You'll design the shelf that separates the battery tiers. It carries 14 blocks of 2.3 kg, 316 N, and also holds down the two rows below. Datum: middle of its top face.

- End walls: 490.5 between faces, with M5 bolts from outside at x ±36 and 5.3 locating holes at ±80, all 11 down.
- Rows below: tops 19.5 down, outer faces at x ±94.8. They are held through foam strips 3 thick, squeezed to 2, near their outer edges.
- Central web beneath, with a top flange: M4 screws from above at x 12, y −169.8, 10.2 and 190.2. Blocks stand over them.
- Terminal covers lie against the shelf's sides at x ±93: M4 from outside at y −189.8 and 210.2, 8.8 down.

Dry indoor air. Three a cabinet, so 6,000 a year.

One folded channel can be both floor and hold-down. The material is 1.5 mm galvanised DX51D, punched and folded, with no paint.

The sides turn down 17.5, which leaves 2 for the squeezed foam above the rows. Their edges turn in by 10 and give the foam a flat 7 wide. These lips also make the shelf a beam. The moment is 316 × 490.5 / 8 = 19.4 N·m and the section modulus about 650 mm³, so the stress is 30 MPa and the sag about 0.25 mm, without the web's help.

The end flanges are 20 deep and hold clinch nuts for the M5 bolts. Beside them, half-sheared pegs stand out 0.8 and locate the shelf in the walls while the bolts go in.

The three web screws sit in countersinks, since blocks stand over them. The side lips have clinch-nut holes for the terminal covers.

The returns are folded first, then the end flanges, then the side lips between them.

The model, in CadQuery:

```python
"""Shelf. Its turned-in side lips are the rails that hold down the rows beneath"""

import cadquery as cq

SIDES = (-1, 1)
FRAME = 1.5
CLINCH = {4: 5.4, 5: 6.4, 6: 8.7}
FLUSH_HEAD = 7
FRAME_SINK = 1
BLOCK_L = 151
TIER_PITCH = 171
SHELF_BOLT_X, SHELF_BOLT_DROP = 36, 11  # M5 bolts through the end walls
PEG_X = 80
PEG_D = 5
PEG_RISE = 0.8
PAD_ROOM = 2
LINER = 0.5
STOP_Y = 22
BAY_L = 470
ROW_MID = STOP_Y + BAY_L / 2
BULKHEAD_Y = STOP_Y + BAY_L
SHELF_X, SHELF_RETURN, SHELF_END = 93, 10, 20
SHELF_LIP = TIER_PITCH - LINER - BLOCK_L - PAD_ROOM
SHELF_L, SHELF_MID = BULKHEAD_Y - FRAME, (BULKHEAD_Y + FRAME) / 2
DIVIDER_SCREW_X, DIVIDER_SCREW_Y = 12, (-180, 0, 180)
SHIELD_SCREWS = (-200, 200)
LIP_SCREW_DROP = SHELF_LIP / 2


def lengthwise(d, x, reach):
    """A pair of round bars along the shelf, at the height of its bolts."""
    return (
        cq.Workplane("XZ", origin=(0, 0, -SHELF_BOLT_DROP))
        .pushPoints([(i * x, 0) for i in SIDES])
        .circle(d / 2)
        .extrude(reach, both=True)
    )


# The deck with its side lips: a folded tube, open along the bottom
lips = (
    cq.Workplane("XY", origin=(0, 0, -SHELF_LIP))
    .box(2 * SHELF_X, SHELF_L - 4 * FRAME, SHELF_LIP, centered=(True, True, False))
    .edges("|Y")
    .fillet(2 * FRAME)
    .faces("|Y")
    .shell(-FRAME)
)
opening = cq.Workplane("XY", origin=(0, 0, -SHELF_LIP)).box(
    2 * (SHELF_X - SHELF_RETURN), SHELF_L, FRAME, centered=(True, True, False)
)

deck = 2 * (SHELF_X - 2 * FRAME)  # the end flanges run out to the lips, and take their load
flanges = (
    cq.Workplane("XY", origin=(0, 0, -SHELF_END))
    .box(deck, SHELF_L, SHELF_END, centered=(True, True, False))
    .edges("|X and >Z")
    .fillet(2 * FRAME)
    .faces("|X or <Z")
    .shell(-FRAME)
)
shelf = lips.cut(opening).union(flanges)

shelf = shelf.cut(lengthwise(CLINCH[5], SHELF_BOLT_X, SHELF_L))

# half-sheared pegs, they locate it in the walls
shelf = shelf.union(lengthwise(PEG_D, PEG_X, SHELF_L / 2 + PEG_RISE))
shelf = shelf.cut(lengthwise(PEG_D, PEG_X, SHELF_L / 2 - FRAME + PEG_RISE))

shield_holes = (
    cq.Workplane("YZ", origin=(0, ROW_MID - SHELF_MID, -LIP_SCREW_DROP))
    .pushPoints([(y, 0) for y in SHIELD_SCREWS])
    .circle(CLINCH[4] / 2)
    .extrude(2 * SHELF_X, both=True)
)
shelf = shelf.cut(shield_holes)

# Seats for the flush M4 screws
shelf = (
    shelf.copyWorkplane(cq.Workplane("XY"))
    .pushPoints([(DIVIDER_SCREW_X, ROW_MID - SHELF_MID + y) for y in DIVIDER_SCREW_Y])
    .cskHole(FLUSH_HEAD - 2 * FRAME_SINK, FLUSH_HEAD, 90)
)

result = shelf
```
